Hot oil enters this sloping distributor of a transformer radiator and drops into 24 upright fins. The fins stand 45 mm apart horizontally, each 15 mm lower than the last, and have saddles for an 88.9 mm outside diameter and mouths 9 mm wide. Along the slope from the first fin, an inlet neck of 100 x 70 mm outside and 92 x 62 mm inside joins it at 51 mm, 48 degrees round from the top. A 10 mm bracket plate sits 13 mm past the last fin and may lift with 1.6 kN, 94 mm to the side. A disc closes the high end and a cap slips over the low end. Pressure is 1 bar, 2.5 bar in test, and air must be able to leave through the neck. The yearly need is 1,000.

Stock pipe of 88.9 x 3.2 mm in S235 fits the saddles as it comes. Hoop stress at 2.5 bar is 0.25 x 88.9 / (2 x 3.2) = 3.5 MPa, so pressure doesn't set the wall. The pipe is sawn to 1,157 mm, 10 mm past the first fin and 56 mm past the last, which leaves room for bracket and cap.

The 24 ports are cut underneath at 47.4 mm along the slope, 6 mm wide and 60 mm long. An upright fin meets a sloping pipe along a curve, and over a port's length that curve bows by 3 mm. The ports follow it, because a straight one would use up the 1.5 mm margin to the fin's mouth. The neck's window, 84 x 60 mm, reaches almost to the crest of the bore, so little air stays behind. A line 0.3 mm deep along one side shows how to turn the pipe until its ports face the fins.

The part in CadQuery (millimetres):

```python
"""Top header."""

import math
import cadquery as cq

FINS, PITCH, STEP = 24, 45, 15  # each fin is one STEP shorter than the one before
PIPE_D, PIPE_WALL = 88.9, 3.2  # DN 80 welded pipe, IS 1239 light, which runs no larger
TOP_SLOT = 60
SLOT_W = 6
TOP_BACK = 10
TOP_OVER = 56
SCRIBE, SCRIBE_D, SCRIBE_FROM = 0.3, 12, 130  # a line along the top header's side, by which its ports are turned onto the fins
NECK_AT = 51
WINDOW, WINDOW_LEAN = (84, 60, 18), 48  # reaches the header's crest
RUN = math.hypot(PITCH, STEP)  # fin to fin along the top header
TOP_TO = (FINS - 1) * RUN + TOP_OVER


def header_pipe(start, end):
    """A pipe along x; its seam lies underneath, where the ports are cut."""
    plane = cq.Plane(origin=(start, 0, 0), xDir=(0, 0, -1), normal=(1, 0, 0))
    return cq.Workplane(plane).circle(PIPE_D / 2).circle(PIPE_D / 2 - PIPE_WALL).extrude(end - start)


def port_arc():
    """The middle line of a port in the top header, which curves to follow its upright fin round the pipe."""
    end = (TOP_SLOT - SLOT_W) / 2
    first, middle, last = [(STEP / PITCH * math.sqrt(PIPE_D**2 / 4 - y**2), y) for y in (-end, 0, end)]
    return cq.Workplane("XY").moveTo(*first).threePointArc(middle, last)


header = header_pipe(-TOP_BACK, TOP_TO)

port = port_arc().offset2D(SLOT_W / 2).extrude(-PIPE_D)
for i in range(FINS):
    header = header.cut(port.translate((i * RUN, 0, 0)))

length, width, corner = WINDOW
window = (
    cq.Workplane("XY", origin=(NECK_AT, 0, 0))
    .transformed(rotate=(WINDOW_LEAN, 0, 0))
    .placeSketch(cq.Sketch().rect(length, width).vertices().fillet(corner))
    .extrude(PIPE_D)
)
header = header.cut(window)

scribe_start = (SCRIBE_FROM, SCRIBE - (PIPE_D + SCRIBE_D) / 2, 0)
header = header.cut(cq.Workplane("XY", origin=scribe_start).sphere(SCRIBE_D / 2))
header = header.cut(cq.Workplane("ZY", origin=scribe_start).circle(SCRIBE_D / 2).extrude(-TOP_TO))

result = header
```
